This pin holds a swinging mower blade under a spinning disc. If it fails, the blade leaves at more than 50 m/s.

- Disc: aluminium, 4.76 mm thick, with a reamed 9 mm hole. The pin hangs from its underside.
- Blade: 3.04 mm thick and 30 mm wide, with a 13.3 mm hole. It must swing all round without binding on grit.
- An M6 screw comes from below, with a flanged lock nut on top of the disc. The screw must not carry the blade's pull.
- Pull at 3,000 rpm: 700 N outward, in the blade's plane, with blows from stones on top.
- Four pins share a disc, so they must sit in the same place every time for balance.

400 a year are needed.

The blade's 700 N has to go into the disc through a close fit, not through the screw. The pin's upper end is an 8.98 mm pilot in the reamed hole, which also puts every pin in the same place. Around the 6.2 mm screw bore, 33 mm² of pilot remain, so the shear is 21 MPa. That leaves plenty for stones. I choose tempered 42CrMo4 because the journal also has to resist wear from grit.

The pilot is 4.5 mm long, a little less than the disc's thickness. The nut therefore clamps the disc against the pin's shoulder and doesn't bottom on the pilot.

Below the disc comes the journal, 13 mm across and 3.5 mm long, so the blade has 0.46 mm of room endwise. A 20 mm flange, 2 mm thick, overlaps the blade's hole by more than 3 mm all round and keeps it on. All of it is turned from bar and parted off, then blackened.

CAD program (CadQuery, mm):

```python
"""Blade pivot."""

import cadquery as cq

LEAD_IN = 0.5
SLIDING_FIT = 0.02
PIVOT_HOLE = 9
PIVOT_BORE = 6.2
PIVOT_PILOT_L = 4.5
PIVOT_D = 13
PIVOT_L = 3.5
PIVOT_FLANGE = (20, 2)


def pivot_outline():
    """From its end in the disc: the pilot, the journal on which a blade swings, and the flange under the blade."""
    pilot, journal, flange, c = (PIVOT_HOLE - SLIDING_FIT) / 2, PIVOT_D / 2, PIVOT_FLANGE[0] / 2, LEAD_IN
    return [(pilot - c, PIVOT_PILOT_L), (pilot, PIVOT_PILOT_L - c), (pilot, 0), (journal, 0), (journal, -PIVOT_L), (flange, -PIVOT_L), (flange, -PIVOT_L - PIVOT_FLANGE[1])]


def make_blade_pivot():
    """The disc's underside is z = 0. The pilot takes the shear, and the screw only holds it in."""
    outline = pivot_outline()
    bore = PIVOT_BORE / 2
    return (
        cq.Workplane("XZ")
        .polyline([(bore, outline[0][1]), *outline, (bore, outline[-1][1])])
        .close()
        .revolve(360, (0, 0), (0, 1))
    )


result = make_blade_pivot()
```
